The last piece of a robot arm: it turns with the final gearbox and carries the tools. Datum: the gearbox's output face.

- Output: bore 14 mm, an O-ring of 19 mm bore in its face, and six M3 threads, 9 mm deep, on a 30 mm circle at -105°, -75°, -15°, 15°, 75° and 105°.
- The fixed gearbox case, 62 mm across, ends 5 mm behind that face. It has a 3 mm hole at 180°, 27.25 mm from the axis; a pin put through this part into it marks the zero position.
- The tool face lies 12 mm ahead, to ISO 9409-1-31.5-4-M5: 40 mm spigot, 20 mm centring bore, four M5 at 45°, 5 mm pin hole at 180°.
- Load: 10 kg, 92 mm ahead of the datum and 100 mm aside. Twist to 29 N m.
- Gearbox grease must stay in. Tools are changed often, near coolant.
- 1,000 a year.

Frequent tool changes wear spigot and threads, so this is steel C45 rather than aluminium, with a thin nickel coat against coolant. It is turned; spigot, centring bore and face come from one chucking, which keeps them true to each other.

A 13.97 mm pilot enters the output. A disc 62 mm across and 5 mm thick carries the zero hole over the case. In front stands the 40 mm spigot.

The six M3 screws sit in 6 mm counterbores, 6 mm deep, between the M5 threads and clear of the pin hole. They must be of class 12.9: those of 8.8 reach only about 2.3 kN each, and would slip at 25 N m. Twist is held by friction: 6 × 3.8 kN × 0.12 × 15 mm ≈ 41 N m against 29. Bending adds only about 155 N to the worst screw.

The centring bore stops at 6 mm and the M5 holes are blind, so the flange closes the gearbox on the O-ring.

The part in CadQuery (millimetres):

```python
"""Tool flange."""

import math
import cadquery as cq

FLANGE_X = 80
PLAY = 0.03  # a spigot is this much under its seat
M5_PITCH = 0.8
M3_CLEAR = 3.4


def polar(radius, angle):
    return (radius * math.cos(math.radians(angle)), radius * math.sin(math.radians(angle)))


def bolt_circle(diameter, count, start=0):
    return [polar(diameter / 2, start + 360 * k / count) for k in range(count)]


# A6 reducer
NOSE_UNIT_D, NOSE_UNIT_PCD, NOSE_UNIT_BORE = 62, 54.5, 14
FLAT_UNIT_L = 24
NOSE_SEAT_X = 44
A6_ZERO = (-NOSE_UNIT_PCD / 2, 0)
TOOL_SPIGOT, TOOL_BORE, TOOL_SCREWS, TOOL_PIN = 40, 20, bolt_circle(31.5, 4, 45), (-15.75, 0)  # ISO 9409-1-31.5-4-M5
FLANGE_SCREWS = [polar(15, gap + side) for gap in (-90, 0, 90) for side in (-15, 15)]
FLANGE_T = FLANGE_X - NOSE_SEAT_X - FLAT_UNIT_L

TOOL_BORE_L = 6
EDGE = 0.5
SPIGOT_R = (NOSE_UNIT_BORE - PLAY) / 2

# half section as (radius, height); z = 0 is the tool face, ISO 9409-1-31.5-4-M5
TOOL_FLANGE = [
    (0, -FLANGE_T - 2),
    (SPIGOT_R - EDGE, -FLANGE_T - 2),
    (SPIGOT_R, -FLANGE_T - 2 + EDGE),
    (SPIGOT_R, -FLANGE_T),
    (NOSE_UNIT_D / 2 - EDGE, -FLANGE_T),
    (NOSE_UNIT_D / 2, -FLANGE_T + EDGE),
    (NOSE_UNIT_D / 2, 5 - FLANGE_T - EDGE),
    (NOSE_UNIT_D / 2 - EDGE, 5 - FLANGE_T),
    (TOOL_SPIGOT / 2, 5 - FLANGE_T),
    (TOOL_SPIGOT / 2, -EDGE),
    (TOOL_SPIGOT / 2 - EDGE, 0),
    (TOOL_BORE / 2 + 0.5, 0),
    (TOOL_BORE / 2, -0.5),
    (TOOL_BORE / 2, -TOOL_BORE_L),
    (0, -TOOL_BORE_L),
]

flange = (
    cq.Workplane("XZ")
    .polyline(TOOL_FLANGE)
    .close()
    .revolve(360, (0, 0, 0), (0, 1, 0))
)

flange = (
    flange.copyWorkplane(cq.Workplane("XY"))
    # screw holes and their counterbores
    .pushPoints(FLANGE_SCREWS)
    .cboreHole(M3_CLEAR, 6, FLANGE_T / 2)
    # tool threads, with the tap drill running two pitches deeper
    .pushPoints(TOOL_SCREWS)
    .cboreHole(round(5 - M5_PITCH, 1), 5, 8.5, 8.5 + 2 * M5_PITCH)
    # dowel hole
    .pushPoints([TOOL_PIN])
    .hole(5.01, 5.5)
    # zero hole
    .pushPoints([A6_ZERO])
    .hole(3)
)

result = flange
```
